A face camera looks out through the white front of a robot, and needs a dark, tidy hole. Please design the sleeve that lines it.

Take the outer face of the trim as datum. Behind it come 6 mm of trim, 0.2 of adhesive and a 3 mm shell, all plastic, with an 8 mm hole through everything. Below the hole a pocket for the glass pane, 4.3 deep, is cut into the back of the trim; it breaks into the lowest 1.7 mm of the hole and leaves 1.7 of trim there. The pane itself stays 2.5 clear of the hole. The camera's lens barrel is 4.9 across and comes from behind; its tip stops 1.2 behind the datum, and the module's flat front, 36 x 12, lies 11.2 behind it. The module will be stuck to the sleeve with silicone, so the sleeve is its only support; it weighs 4 g.

Visitors may poke it with a finger, 30 N, and it mustn't come loose in either direction. No stray light from the lamps inside may reach the lens. 300 a year.

It is round, small and wanted by the hundred, so I turn it from black ABS rod in one chucking. Black stock needs no paint inside the bore, and ABS bonds well to the plastic around it.

The neck is 7.9 across, 0.05 clear all round in the hole, and 9 long, so its end stays 0.2 below the trim's face where a cloth can't catch it. A 0.3 chamfer breaks that edge. The bore is 5, which leaves 0.05 round the lens barrel: it centres the camera and shuts out light from the lamps.

Behind the shell a flange, 12 across and 2 thick, stops the sleeve from coming out forward and gives the module its seat at the right depth. Against a finger only the adhesive holds: on the ring between 8 and 12 mm, 63 mm², 30 N makes 0.5 MPa, which is little for a structural adhesive.

The model, in build123d:

```python
"""Aperture insert. z = 0 is the front end of the neck, 0.2 behind the trim's outer face; z points out of the robot."""

from build123d import *

DOWN = (Align.CENTER, Align.CENTER, Align.MAX)
WALL = 3
RIM_T = 6
APERTURE_D = 8
LENS_D = 5
INSERT_D, INSERT_CHAMFER, INSERT_FLANGE = APERTURE_D - 0.1, 0.3, (12, 2)

with BuildPart() as insert:
    Cylinder(INSERT_D / 2, RIM_T + WALL, align=DOWN)
    with Locations((0, 0, -RIM_T - WALL)):
        Cylinder(INSERT_FLANGE[0] / 2, INSERT_FLANGE[1], align=DOWN)
    chamfer(insert.edges().sort_by(Axis.Z)[-1], INSERT_CHAMFER)
    Hole(LENS_D / 2)

result = insert.part
```
